Job: insulate one stator tooth from its coil and hold the coil's shape while it is wound and pushed on.

The tooth is 6 mm wide. Its stack is 49 mm long, and may come out at 49.6. Measured from the motor axis, the tooth's shoe ends at radius 24.6 and the yoke begins at 33.4. One of the neighbouring coils belongs to another phase; the planes midway to them lie 15° to either side of the tooth. Along the shaft there are 31.5 mm each way from the tooth's middle.

The coil is 48 turns of 0.6 mm enamelled wire, on a supply of 311 V DC, and may reach 120 °C. It is potted in epoxy afterwards. Copper room is what limits this motor, so waste none. Twelve go in each motor, 240,000 a year.

Every tenth of plastic costs copper, so the walls are as thin as I trust glass-filled nylon to fill: 0.8 mm flanges and 0.86 to 0.95 mm round the tooth. PA6-GF30 V0 stays stiff under winding tension and does not feed a flame. At 240,000 a year it is moulded, with two slides forming the winding space.

The passage is 6.2 x 49.8 mm at its tight end, which admits the tallest stack, and opens by 0.6° of draft. The bobbin spans radius 24.7 to 33.3, with 0.1 mm free at each end.

The flanges follow the wedge of the slot: 12.7 mm wide inside and 16.9 mm outside, with about 0.5 mm left between neighbours. They are 61.4 mm long, so they stand past the coil's heads.

That leaves about 22 mm² a side for 13.6 mm² of copper. A 61 % fill needs wire laid in orderly layers, not wound at random.

CAD program (build123d, mm):

```python
"""Bobbin."""

import math
from build123d import *

DEEP_DRAFT = 0.6
SHEET = 0.35
SHEETS = 140
STACK_L = SHEET * SHEETS
TEETH = 12
SHOE_BACK = 24.6
TOOTH_W = 6
YOKE_FLAT = 33.4
BOBBIN_WALL = 0.8
BOBBIN_PLAY = 0.1
BOBBIN_HALF = 30.7
STACK_PLAY = 0.6  # the stack may stand a sheet higher in its bobbins


def slope(degrees):
    return math.tan(math.radians(degrees))


def outline(corners, plane=Plane.XY):
    """A closed sketch through corners (x, y) or (x, y, radius)."""
    with BuildSketch() as sketch:
        Polygon(*[c[:2] for c in corners], align=None)
        for radius in sorted({c[2] for c in corners if len(c) > 2 and c[2]}):
            rounded = [Vector(c[:2]) for c in corners if c[2:] == (radius,)]
            fillet([v for v in sketch.vertices() if any((Vector(v) - p).length < 1e-6 for p in rounded)], radius)
    face = sketch.face()
    return plane * (face if face.normal_at().Z > 0 else -face)


def panel(x0, x1, y0, y1, z=0, r=0):
    return outline([(x0, y0, r), (x1, y0, r), (x1, y1, r), (x0, y1, r)], Plane.XY.offset(z))


BOBBIN_FROM, BOBBIN_TO = SHOE_BACK + BOBBIN_PLAY, YOKE_FLAT - BOBBIN_PLAY
BOBBIN_BORE = (TOOTH_W / 2 + BOBBIN_PLAY, (STACK_L + STACK_PLAY) / 2 + BOBBIN_PLAY)
BOBBIN_CORE = [half + BOBBIN_WALL + 0.15 for half in BOBBIN_BORE]  # with what the draft takes


def slot_half(radius):
    """Half the room between two slot centres, less a gap between the phases."""
    return radius * slope(180 / TEETH) - 0.25


def centred(half_x, half_y, z, r=0):
    return panel(-half_x, half_x, -half_y, half_y, z, r)


def bobbin_flanges():
    return [centred(slot_half(z), BOBBIN_HALF, z, 2) for z in (BOBBIN_FROM, BOBBIN_TO - BOBBIN_WALL)]


length = BOBBIN_TO - BOBBIN_FROM
with BuildPart() as bobbin:
    extrude(centred(*BOBBIN_CORE, BOBBIN_FROM, 1), length)
    extrude(bobbin_flanges(), BOBBIN_WALL)
    extrude(centred(*[half + length * slope(DEEP_DRAFT) for half in BOBBIN_BORE], BOBBIN_FROM), length, taper=DEEP_DRAFT, mode=Mode.SUBTRACT)

result = bobbin.part
```
